A robot's gun conduit is clamped to a small plate that stands off the lower arm. This part holds that plate.

Datum: midway between two M8 threads on a machined pad of the arm. u runs across the arm, v along it, h away from it.
- Threads at v = ±22, 15 deep. The pad spans u −80 to +28 and v −44 to +44.
- Plate: 150 × 60 × 6 mild steel, the 60 along v, centred at u = −118, underside at h = 110. It never has to come off.
- Other lines run along v under the plate. Keep u −135 to −25 free, from h 45 to 108.
- The conduit's axis is 158 above the pad. With its lines swinging, allow 200 N there in any direction.
- Weld spatter and oil mist.
- 1,200 a year.

The plate has to hang beside its pad with a clear tunnel beneath, which an L does with one bend. The foot lies on the pad and reaches out to u = −193. There the sheet turns up, and its end meets the plate's outer edge at h = 110, to be welded. The tunnel stays open on the other side, so lines can be laid in sideways.

I use 6 mm S235, laser cut and bent on a 6 mm inner radius. The strip is 76 wide, 8 mm more than the plate on each side, so the weld can run round the plate's corners.

The conduit's axis lies √(118² + 158²) = 197 mm from the screws' line, so 200 N square to that gives 39 N m. At the two 9 mm screw holes, where 58 mm of width is left, that is about 113 MPa, well below the steel's 235. Powder coating comes after welding.

The model, in build123d:

```python
"""Lower arm bracket, drawn in the arm's frame: x = u + 96, y = -398 - h, z = v + 330."""

import math
from collections import namedtuple
from functools import cache
from build123d import *

CLEAR = {3: 3.4, 4: 4.5, 5: 5.5, 6: 6.6, 8: 9, 10: 11, 12: 13.5, 16: 17.5}


def grid(us, vs):
    return tuple((u, v) for u in us for v in vs)


def point(axis, uv, level):
    """A place across an axis (X: y, z; Y: x, z; Z: x, y), at a level along it."""
    u, v = uv[:2]
    return Vector(*{"X": (level, u, v), "Y": (u, level, v), "Z": (u, v, level)}[axis])


def facing(side, level, at=(0, 0), turn=0.0):
    """The place whose z points to a side such as "-Y"."""
    axis = side[1]
    plane = Plane(point(axis, at, level), x_dir=point(axis, (1, 0), 0), z_dir=point(axis, (0, 0), 1 if side[0] == "+" else -1))
    return Location(plane) * Rot(0, 0, turn)


def contour(corners, place, blended=False):
    """A closed wire through corners (u, v) or (u, v, fillet radius); blended corners are parabolas."""
    spots, runs, edges = [place(c) for c in corners], [], []
    for k, (corner, here) in enumerate(zip(corners, spots)):
        if len(corner) < 3 or not corner[2]:
            runs.append((here,))
            continue
        back, ahead = (spots[k - 1] - here).normalized(), (spots[(k + 1) % len(spots)] - here).normalized()
        half, radius = math.acos(back.dot(ahead)) / 2, corner[2]
        leg = radius / math.tan(half)
        runs.append((here + back * leg, here + (back + ahead).normalized() * (radius / math.sin(half) - radius), here + ahead * leg))
    for here, run, following in zip(spots, runs, runs[1:] + runs[:1]):
        if len(run) == 3:
            edges.append(Edge.make_bezier(run[0], here, run[2]) if blended else Edge.make_three_point_arc(*run))
        if (run[-1] - following[0]).length > 1e-6:
            edges.append(Edge.make_line(run[-1], following[0]))
    return Wire(edges)


def pad(corners, a, b, axis="Z", mode=Mode.ADD):
    """Extrudes a sketch from level a to level b."""
    extrude(Face(contour(corners, lambda c: point(axis, c, a))), amount=abs(b - a), dir=point(axis, (0, 0), b - a).normalized(), mode=mode)


def boss(d, a, b, axis="Z", at=((0, 0),), mode=Mode.ADD):
    """Cylinders from level a to level b."""
    add([Solid.make_cylinder(d / 2, abs(b - a), Plane(facing("+" + axis, min(a, b), p))) for p in at], mode=mode)


def bore(d, a, b, axis="Z", at=((0, 0),)):
    boss(d, a, b, axis, at, Mode.SUBTRACT)


Folded = namedtuple("Folded", "axis line a b thickness")


def fold(sheet):
    t, near, far = sheet.thickness, [], []
    ways = [(Vector(*q) - Vector(*p)).normalized() for p, q in zip(sheet.line, sheet.line[1:])]
    for corner, before, after in zip(sheet.line, ways[:1] + ways, ways + ways[-1:]):
        left = Vector(-before.Y - after.Y, before.X + after.X) * (t / (1 + before.dot(after)))
        bend = before.cross(after).Z
        radii = (0, 0) if abs(bend) < 1e-6 else (2 * t, t) if bend > 0 else (t, 2 * t)
        near.append((*corner, radii[0]))
        far.append((corner[0] + left.X, corner[1] + left.Y, radii[1]))
    pad(near + far[::-1], sheet.a, sheet.b, sheet.axis)


LOWER_PAD = -398
UPPER_PAD = -440
LOWER_PAD_SCREWS = grid((96,), (308, 352))
BRACKET_SHEET = 6  # thickness of bracket and plate
ARM_SEAT_FACE, LOWER_SEAT, UPPER_SEAT = -514, (-22, 330), (-45, 925)
PLATE_HALF = (75, 30)
PLATE_UNDER = ARM_SEAT_FACE + BRACKET_SHEET
LOWER_BRACKET, UPPER_BRACKET = (Folded("Z", ((front, level), (x - PLATE_HALF[0], level), (x - PLATE_HALF[0], PLATE_UNDER)), z - below, z + above, BRACKET_SHEET)
                                for front, level, (x, z), below, above in ((120, LOWER_PAD, LOWER_SEAT, 38, 38), (84, UPPER_PAD, UPPER_SEAT, 275, 30)))


@cache
def make_lower_arm_bracket():
    with BuildPart() as bracket:
        fold(LOWER_BRACKET)
        bore(CLEAR[8], LOWER_PAD - BRACKET_SHEET, LOWER_PAD, "Y", LOWER_PAD_SCREWS)
    return bracket.part


result = make_lower_arm_bracket()
```
